When a fish pulls line, the reel's spool turns on a fixed shaft and must sound a click; this wheel stands still on the shaft and is what the clicker plucks. The shaft is 3.95 mm round in front of the wheel with two flats 3.0 mm apart, which end at a shoulder the wheel rests on. A 9 mm plastic shim presses on its front face with up to 190 N, and the clicker, a 0.4 mm spring wire turning with the spool, points inward with its tip 5.95 mm from the axis and 0.4 mm in front of the shoulder. The clicker's mounting boss leaves 13.8 mm across for the wheel; 100,000 a year, in damp air.

The shoulder decides the material. It is only two slivers beside the flats, about 1.4 mm² in all, so 190 N presses on them with some 135 MPa. Plastic would creep there; hard stainless spring strip (301) holds, and it doesn't rust.

In strip 0.8 mm thick the whole wheel is one press stroke, teeth and keyed hole together. The hole is 4.1 mm round and 3.1 mm across its flats, 0.1 mm wider than the shaft's. The wire runs at mid-thickness.

There are 16 teeth, so 16 clicks a turn. Their tips reach about 6.5 mm from the axis and their roots 5.6 mm, which puts the wire's tip between two teeth and leaves 0.4 mm to the boss. Tips and roots are rounded by 0.4 mm, and tumbling removes the burr, so the wire rides over them either way.

The model, in CadQuery:

```python
"""Click wheel."""

from math import cos, radians, sin
import cadquery as cq

SHAFT_BORE = 4
SHAFT_FLATS = 3
CLICK_T = 0.8
CLICK_TEETH = 16
CLICK_D = 13


def polar(r, angle):
    return r * cos(radians(angle)), r * sin(radians(angle))


def keyed(d, flats, thickness):
    """A round with two flats."""
    slab = cq.Workplane("XY").rect(flats, 2 * d).extrude(thickness)
    return cq.Workplane("XY").circle(d / 2).extrude(thickness).intersect(slab)


def shaft_hole(thickness):
    return keyed(SHAFT_BORE + 0.1, SHAFT_FLATS + 0.1, thickness)


CLICK_RIM = [polar(CLICK_D / 2 + 0.2 - 1.2 * (1 - k % 2), 180 * k / CLICK_TEETH) for k in range(2 * CLICK_TEETH)]
thickness = CLICK_T

disc = (
    cq.Workplane("XY")
    .polyline(CLICK_RIM)
    .close()
    .extrude(thickness)
    .edges("|Z")
    .fillet(0.4)
    .cut(shaft_hole(thickness))
)

result = disc
```
